The top of a quadcopter's electronics stack, which also carries the radio receiver and its two aerials. Datum: centre of the underside; y rearward, mm.

- It rests on four hexagon columns, 5.5 across flats, on a 30.5 square. Their M3 studs rise 6 and take nuts 2.4 high.
- The receiver, 22 × 30 and 4.4 g, is taped below, from y −13 to 17.
- Two nylon tubes, 3 in diameter, are glued in. Their axes cross the underside at (±5.2, 20.3), each leaning outward 30 degrees from upright.
- A 1.1 mm coax runs from below into each tube. The tube must not slip down through.
- Air at 30 m/s pushes each tube sideways with 0.2 N, 44 beyond its socket.
- It is used in sun, and five are made a year.

The studs leave 6 − 2.4 = 3.6 mm for the lid, so a 2.5 mm plate lets the nuts engage fully. At 36 mm wide it just covers the columns. It is 47 mm long, which takes in the receiver and puts the sockets flush with the rear edge.

Each tube gets a round socket, 6.4 mm across and 10.8 mm long on the 30-degree axis. The bore is 3.1 mm and 8 mm deep, which leaves 0.05 mm a side for glue. Below it the hole narrows to 2 mm: the coax passes and the tube stops on the step. A bar 3.5 mm high joins the feet of the two sockets and stiffens them against side pushes.

ASA stands the sun. Printed flat, the sockets lean only 30 degrees and need no support. The bores are drilled afterwards, since the glue gap is finer than a printed hole can be trusted to give.

The model, in CadQuery:

```python
"""Lid."""

import cadquery as cq

SIDES = (-1, 1)
LEAD_IN = 0.3
M3_CLEAR = 3.4
STACK_PITCH = 30.5
STACK_HOLES = [(a * STACK_PITCH / 2, b * STACK_PITCH / 2) for b in SIDES for a in SIDES]
LID_W, LID_L, LID_T, LID_R = 36, 47, 2.5, 3
BAR_W, BAR_L, BAR_H = 21, 4.6, 3.5
SOCKET_D, SOCKET_X, SOCKET_Y, SOCKET_L, SOCKET_DEPTH, AERIAL_ANGLE = 6.4, 6.6, 20.3, 10.8, 8, 30
SOCKET_BORE, COAX_HOLE = 3.1, 2  # the tube is glued in


def socket_place(side):
    """Where a socket's axis leaves the lid's top, with z along the aerial."""
    return cq.Location((side * SOCKET_X, SOCKET_Y, LID_T), (0, side * AERIAL_ANGLE, 0))


socket = cq.Workplane("XY", origin=(0, 0, -LID_T)).circle(SOCKET_D / 2).extrude(SOCKET_L + LID_T)
below = cq.Workplane("XY").box(2 * LID_W, 2 * LID_L, LID_L).translate((0, 0, (LID_T - LID_L) / 2))
bore = (
    cq.Workplane("XZ")
    .polyline(
        [
            (0, SOCKET_L),
            (SOCKET_BORE / 2 + LEAD_IN, SOCKET_L),
            (SOCKET_BORE / 2, SOCKET_L - LEAD_IN),
            (SOCKET_BORE / 2, SOCKET_L - SOCKET_DEPTH),
            (COAX_HOLE / 2, SOCKET_L - SOCKET_DEPTH),
            (COAX_HOLE / 2, -SOCKET_L),
            (0, -SOCKET_L),
        ]
    )
    .close()
    .revolve(360, (0, 0), (0, 1))
)

lid = (
    cq.Workplane("XY")
    .box(LID_W, LID_L, LID_T, centered=(True, True, False))
    .edges("|Z")
    .fillet(LID_R)
    .faces("<Z")
    .workplane(origin=(0, 0, 0))
    .pushPoints(STACK_HOLES)
    .cskHole(M3_CLEAR, M3_CLEAR + 4 * LEAD_IN, 90)
)
for side in SIDES:
    lid = lid.union(cq.Workplane(obj=socket.val().moved(socket_place(side))).cut(below))
lid = lid.union(
    cq.Workplane("XY", origin=(0, SOCKET_Y, LID_T)).box(BAR_W, BAR_L, BAR_H, centered=(True, True, False))
)
for side in SIDES:
    lid = lid.cut(cq.Workplane(obj=bore.val().moved(socket_place(side))))

result = lid
```
